- Each end of a toy's axle needs one, to carry a flat wheel and keep the cradle in its place. 40,000 a year.
- Datum: the wheel's inner face, measured toward the cradle.
- Wheel: flat, 2.5 mm plywood, with two pilot holes opposite each other on a 12 mm circle. It must lie flush.
- Screws: washer-head, 2.3 × 4 mm, head 5 mm, driven from the cradle's side. At least 2.5 mm must enter the wheel, and no point may stand out of its outer face.
- Axle: plain 2 mm steel; its end must stop 1.25 mm from the wheel's face, with no gauge.
- Cradle's side plate: 6.25 mm away. Leave 0.5 mm of play, and rub on it harmlessly.
- Screw heads on that plate stand 1.6 mm high, from 15 mm radius outward.
- Torque: 11 mN m per wheel. Weight: 0.52 N.

The part is a flange with a long boss, moulded in acetal because the boss's end rubs on the side plate.

The flange is 1.5 mm thick, so a 4 mm screw leaves exactly 2.5 mm for the wheel and ends flush with its outer face. Nothing is to spare: in a wheel of 2.4 mm sheet the point would stand out 0.1 mm, so wheels must be cut only from sheet that measures at least 2.5 mm. It is 24 mm across, inside the ring of screw heads. At a 6 mm radius, two screws share 11 mN m as 0.9 N each. There are four 2.5 mm holes, of which two are used, and the rim carries 46 teeth that mesh with nothing.

The boss brings the length to 5.75 mm, which leaves the 0.5 mm of play. Its bore is blind: the axle bottoms 1.25 mm from the wheel's face, and that sets the wheel's position without measuring. Five ribs at 1.9 mm diameter grip the plain shaft in a bore 4.5 mm deep, and the flutes between them take the displaced plastic.

The plastic enters at the middle of the flat face. A pocket 0.4 mm deep there keeps the gate's scar off the wheel.

The part in FreeCAD (millimetres):

```python
"""Hub gear."""

import math

import FreeCAD as App
import Part
from FreeCAD import Vector

PLY = 2.5  # nominal thickness of the wheel and the side plate; the mould is cut for it and does not follow the batches of sheet
SCREW_HOLE = 2.5
TRACK = 88
HUB_PCD = 12
MODULE = 0.5
PRESSURE_ANGLE = 20
DEDENDUM = 1.35  # modules
GEAR_THINNING = 0.12
HUB_TEETH = 46
ROOT_R = 0.3 * MODULE
HUB_W = 1.5
BOSS_D, BOSS_R = 5, 0.5
HUB_HOLES = 4  # two take screws
HUB_FLOOR = 1.25  # the axle's end bottoms on it
GATE_POCKET_D, GATE_POCKET_H = 2.8, 0.4  # keeps the gate's scar off the wheel
DRAFT = 1
AXLE_D = 2
RIB_BORE, FLUTE_BORE, FLUTE_D, FLUTES = AXLE_D - 0.1, AXLE_D + 0.1, 0.6, 5  # the ribs grip the plain axle
LEAD_IN = 0.3
END_PLAY = 1  # between the hubs' bosses and the plates
PLATE_GAP = 68
ORIGIN, X_AXIS, Y_AXIS, Z_AXIS = Vector(0, 0, 0), Vector(1, 0, 0), Vector(0, 1, 0), Vector(0, 0, 1)


def polar(radius, angle):
    return Vector(radius * math.cos(math.radians(angle)), radius * math.sin(math.radians(angle)), 0)


def tooth_gap(teeth, shift, thinning):
    """The gap between two involute teeth, on +x, open past their tips."""
    pitch = MODULE * teeth / 2
    base = pitch * math.cos(math.radians(PRESSURE_ANGLE))
    outer, root = tip_radius(teeth, shift) + MODULE / 10, pitch - MODULE * (DEDENDUM - shift)
    width = MODULE * (math.pi / 2 - 2 * shift * math.tan(math.radians(PRESSURE_ANGLE))) + thinning

    def involute(radius):
        angle = math.acos(min(base / radius, 1))
        return math.tan(angle) - angle

    def flank(radius):
        return polar(radius, math.degrees(width / (2 * pitch) + involute(radius) - involute(pitch)))

    curve = Part.BSplineCurve()
    curve.interpolate([flank(root + (outer - root) * (k / 5) ** 1.5) for k in range(6)])

    def fillet_centre(u):
        point, tangent = curve.getD1(u)
        return point + Vector(tangent.y, -tangent.x, 0) * (ROOT_R / tangent.Length)

    # the root fillet touches the flank where its centre is ROOT_R outside the root circle
    low, high = curve.FirstParameter, curve.LastParameter
    for _ in range(60):
        u = (low + high) / 2
        if fillet_centre(u).Length < root + ROOT_R:
            low = u
        else:
            high = u
    centre = fillet_centre(u)
    start, end = centre * (root / centre.Length), curve.value(u)
    bisector = start + end - centre * 2
    middle = centre + bisector * (ROOT_R / bisector.Length)

    half = [
        Part.Arc(start, middle, end).toShape(),
        curve.toShape(u, curve.LastParameter),
        Part.makeLine(flank(outer), Vector(outer + MODULE, 0, 0)),
    ]
    edges = half + [edge.mirror(ORIGIN, Y_AXIS) for edge in reversed(half)]
    edges.append(Part.Arc(Vector(start.x, -start.y, 0), Vector(root, 0, 0), start).toShape())
    return Part.Face(Part.Wire(edges))


def tip_radius(teeth, shift):
    return MODULE * (teeth / 2 + 1 + shift)


def ribbed_bore(depth):
    """A blind bore for a 2 mm shaft, with its mouth at z = 0. The ribs take the interference and flow into the flutes."""
    r = RIB_BORE / 2
    flute_r, flute_x = FLUTE_D / 2, (FLUTE_BORE - FLUTE_D) / 2
    # half the angle that a flute takes out of the rib circle
    half = math.degrees(math.acos((r**2 + flute_x**2 - flute_r**2) / (2 * r * flute_x)))
    step = 360 / FLUTES
    edges = []
    for k in range(FLUTES):
        a = k * step
        edges.append(Part.Arc(polar(r, a - half), polar(FLUTE_BORE / 2, a), polar(r, a + half)).toShape())
        edges.append(Part.Arc(polar(r, a + half), polar(r, a + step / 2), polar(r, a + step - half)).toShape())
    bore = Part.Face(Part.Wire(edges)).extrude(Vector(0, 0, depth))
    return bore.fuse(Part.makeCone(r + LEAD_IN, r - LEAD_IN, 2 * LEAD_IN))


def spur_gear(teeth, width, length, bore, shift=0, thinning=GEAR_THINNING, holes=0):
    """A tooth lies on +x and the flat face on z = 0; what the length has beyond the teeth is a boss."""
    gap = tooth_gap(teeth, shift, thinning).extrude(Vector(0, 0, width))
    blank = Part.makeCylinder(tip_radius(teeth, shift), width)
    blank.rotate(ORIGIN, Z_AXIS, 180 / teeth)  # the seam goes into a gap
    cutters = [gap.rotated(ORIGIN, Z_AXIS, (k + 0.5) * 360 / teeth) for k in range(teeth)]
    for k in range(holes):
        cutters.append(Part.makeCylinder(SCREW_HOLE / 2, width, polar(HUB_PCD / 2, k * 360 / holes)))
    gear = blank.cut(cutters)
    if length > width:
        boss_top = BOSS_D / 2 - (length - width) * math.tan(math.radians(DRAFT))
        gear = gear.fuse(Part.makeCone(BOSS_D / 2, boss_top, length - width, Vector(0, 0, width)))
        foot = [
            e
            for e in gear.Edges
            if isinstance(e.Curve, Part.Circle)
            and abs(e.Curve.Radius - BOSS_D / 2) < 1e-5
            and abs(e.CenterOfMass.z - width) < 1e-5
        ]
        gear = gear.makeFillet(BOSS_R, foot)
    return gear.cut(bore)


WHEEL_X = (TRACK - PLY) / 2  # inner face
HUB_L = WHEEL_X - PLATE_GAP / 2 - PLY - END_PLAY / 2

ribbed = ribbed_bore(HUB_L - HUB_FLOOR)
ribbed.Placement = App.Placement(Vector(0, 0, HUB_L), App.Rotation(X_AXIS, 180))
gate_pocket = Part.makeCone(GATE_POCKET_D / 2, GATE_POCKET_D / 2 - GATE_POCKET_H, GATE_POCKET_H)
hollows = [ribbed, gate_pocket]

result = spur_gear(HUB_TEETH, HUB_W, HUB_L, hollows, holes=HUB_HOLES)
Part.show(result)
```
